This part carries the left spindle of a car's wiper drive and joins it to the frame tube and the body. Heights count up the spindle axis from the spindle's lower shoulder: thrust shims bear on the part at 3.2 and 86 mm, and between them go two bushes, 15 mm outside and 12 mm long, with a 12 × 1.8 mm O-ring above the upper one. The tube, 20 mm with a 17 mm bore, ends 22.5 mm from the axis; its centreline meets the axis at 21 mm and falls 3° outward. A rubber grommet needs a 24 mm hole in a 2.5 mm web, with 31 mm clear on both faces, centred 36.5 mm out at 72.5 mm height, 220° anticlockwise from the tube seen from above. A rain cap with a 19.2 mm bore and inward beads to 18.4 mm snaps over the top 2.5 mm. A rod loads the spindle sideways with 1,500 N, 10.4 mm below the datum. Rain and salt reach it; 200,000 are needed a year.

Bearing barrel, tube plug and mounting ear point three ways, so I make them as one A380 die casting. The bushes sit at the barrel's ends, 68 mm apart between centres. The lower one then carries 1,500 × 87.8 / 68.2 = 1,930 N, or 13 MPa on 12 × 12 mm.

The barrel grows from 20 mm at the foot to 22 mm at the ear, which leaves about 2.5 mm round the 15 mm bore near the foot and 3.5 mm at the ear. Both mouths open to 15.8 mm to lead in bush and O-ring.

The stub is 16.7 mm thick and 45 mm long. Eight pockets, about 1.4 mm deep, take the tube's crimped dents and lock it against pull and twist. A core hollows the stub but stops 2.5 mm short of the bore, so water in the tube cannot reach the spindle.

The ear is cupped on both faces round its 2.5 mm web, which gives the thin web a stiff rim. An 18 mm groove below the top holds the cap's beads.

The part in CadQuery (millimetres):

```python
"""Left housing."""

import math
import cadquery as cq

tube_d = 20
dent_r, dent_wall, dent_angles = 5, 1.3, (30, 150, 210, 330)
dent_row = [(13, 9, 1.8), (23, 14, 0.4), (33, 9, 1.8)]  # from the tube's end, straight length, depth
left = dict(stub_z=21, droop=3, neck=22.5, ear_angle=220, ear_z=72.5, ear_root=5.5)
barrel_z, barrel_top, barrel_foot_d, barrel_d, spigot_d, spigot_h = 3.2, 86, 20, 22, 19, 2.5
cap_groove_d, cap_groove_w = 18, 1.3
neck_d, root_fillet, root_sections = 19, 5, [(4, 8.8, 17), (11, 9.4, 12.5), (20, 9.5, 9.5)]  # along the stub, half width, half height
stub_d, stub_length, stub_core_x, stub_core_d = 16.7, 45, 10, (8.4, 10.6)  # the core is blind, to keep water out of the barrel
ear_reach, ear_r, ear_top, ear_lip, cup_r, cup_fillet = 36.5, 18.5, 79, 1.8, 16, 0.6
cored_d, mouth_d, mouth_h = (12.6, 14.4), 15.8, 1.9  # bore as cast, at its middle and ends, and its 20 degree lead-in for bush and O-ring
draft_out, draft_in, gate_land = 1.5, 3, (6, 2)
grommet_h = 15
grommet_waist = 24
bush_d = 15
bracket_t = 2.5


def teardrop(root_r, end_r, reach, z=0):
    """Two circles along x and the tangents between them."""
    cos = (root_r - end_r) / reach
    sin = math.sqrt(1 - cos**2)
    ax, ay = root_r * cos, root_r * sin
    bx, by = reach + end_r * cos, end_r * sin
    return (
        cq.Workplane("XY", origin=(0, 0, z))
        .moveTo(ax, ay)
        .threePointArc((-root_r, 0), (ax, -ay))
        .lineTo(bx, -by)
        .threePointArc((reach + end_r, 0), (bx, by))
        .close()
    )


def turned(*corners):
    """A solid about z from corners (r, z)."""
    return cq.Workplane("XZ").polyline(corners).close().revolve(360, (0, 0, 0), (0, 1, 0))


def dents(side, r):
    """Four rows of two crimp dents round a stub; the wall between the two of a row sinks a little"""
    row = cq.Workplane()
    k = r * math.sqrt(0.5)
    for x, length, depth in dent_row:
        row = row.union(
            cq.Workplane("XY", origin=(side["neck"] + x, tube_d / 2 + dent_r - depth, 0))
            .moveTo(-length / 2 - r, 0)
            .threePointArc((-length / 2 - k, k), (-length / 2, r))
            .lineTo(length / 2, r)
            .threePointArc((length / 2 + k, k), (length / 2 + r, 0))
            .close()
            .revolve(360, (0, 0, 0), (1, 0, 0))
        )
    return [row.rotate((0, 0, 0), (1, 0, 0), angle) for angle in dent_angles]


def stub_core(side):
    """The core that hollows a stub; it draws square to the barrel."""
    z = side["stub_z"] - (side["neck"] + stub_length / 2) * math.sin(math.radians(side["droop"]))
    end = side["neck"] + stub_length + 1
    core = turned((0, stub_core_x), (stub_core_d[0] / 2, stub_core_x), (stub_core_d[1] / 2, end), (0, end))
    return core.rotate((0, 0, 0), (0, 1, 0), 90).translate((0, 0, z))


def housing_ear(side):
    ear_z, ear_root = side["ear_z"], side["ear_root"]
    root_r, length = barrel_d / 2 - 0.3, ear_reach + ear_r
    ear = (
        teardrop(root_r, ear_r, ear_reach)
        .extrude(ear_top - ear_z, taper=draft_out)
        .union(teardrop(root_r, ear_r, ear_reach).extrude(-ear_root, taper=draft_out))
    )
    below = (
        cq.Workplane("XZ")
        .polyline([(0, -ear_root), (2 * length, ear_root - 2 * ear_lip), (2 * length, -2 * ear_root)])
        .close()
        .extrude(2 * ear_r, both=True)
    )
    ear = ear.cut(below)
    for way in (1, -1):
        cup = teardrop(root_r - ear_r + cup_r, cup_r, ear_reach, way * bracket_t / 2)
        ear = ear.cut(cup.extrude(way * grommet_h / 2, taper=-draft_in))
    ear = ear.edges().filter(lambda e: abs(abs(e.Center().z) - bracket_t / 2) < 0.01).fillet(cup_fillet)
    waist = cq.Workplane("XY").center(ear_reach, 0).circle(grommet_waist / 2).extrude(grommet_h, both=True)
    return ear.cut(waist)


def housing_stub(side):
    neck, stub_end = side["neck"], side["neck"] + stub_length
    sections = [
        cq.Workplane("YZ", origin=(x, 0, 0)).ellipse(half_h, half_w, rotation_angle=90).val()
        for x, half_w, half_h in root_sections
    ]
    x = root_sections[-1][0]
    tube = turned((0, x), (neck_d / 2, x), (neck_d / 2, neck), (stub_d / 2, neck),
                  (stub_d / 2, stub_end - 2), (stub_d / 2 - 1, stub_end), (0, stub_end))
    stub = cq.Workplane(obj=cq.Solid.makeLoft(sections)).union(tube.rotate((0, 0, 0), (0, 1, 0), 90))
    for row in dents(side, dent_r + dent_wall):
        stub = stub.cut(row)
    return stub


def housing_casting(side):
    shoulder, ear_z, ear_angle = barrel_top - spigot_h, side["ear_z"], side["ear_angle"]
    barrel = turned((0, barrel_z), (barrel_foot_d / 2, barrel_z), (barrel_d / 2, ear_z), (barrel_d / 2 - 0.25, shoulder),
                    (spigot_d / 2, shoulder), (spigot_d / 2, barrel_top), (0, barrel_top))
    stub = housing_stub(side).rotate((0, 0, 0), (0, 1, 0), side["droop"]).translate((0, 0, side["stub_z"]))
    casting = (
        barrel.union(stub)
        .edges()
        .filter(lambda e: e.geomType() == "BSPLINE" and e.Center().x < barrel_d / 2)
        .fillet(root_fillet)
    )
    ear = housing_ear(side).rotate((0, 0, 0), (0, 0, 1), ear_angle).translate((0, 0, ear_z))
    ear_x = ear_reach * math.cos(math.radians(ear_angle))
    ear_y = ear_reach * math.sin(math.radians(ear_angle))
    gate = cq.Workplane("XY").box(2, *gate_land).translate((ear_x - (ear_r - 1), ear_y, ear_z))
    return casting.union(ear).union(gate).cut(cored_bore(barrel_z, barrel_top)).cut(stub_core(side))


def cored_bore(low, high):
    middle, end = cored_d[0] / 2, cored_d[1] / 2
    return turned((0, low), (mouth_d / 2, low), (end, low + mouth_h), (middle, (low + high) / 2), (end, high - mouth_h), (mouth_d / 2, high), (0, high))


bush_bore = cq.Workplane("XY").circle(bush_d / 2).extrude(barrel_top)
cap_groove = (
    cq.Workplane("XY", origin=(0, 0, barrel_top - spigot_h))
    .circle(barrel_d / 2)
    .circle(cap_groove_d / 2)
    .extrude(cap_groove_w)
)

result = housing_casting(left).cut(bush_bore).cut(cap_groove)
```
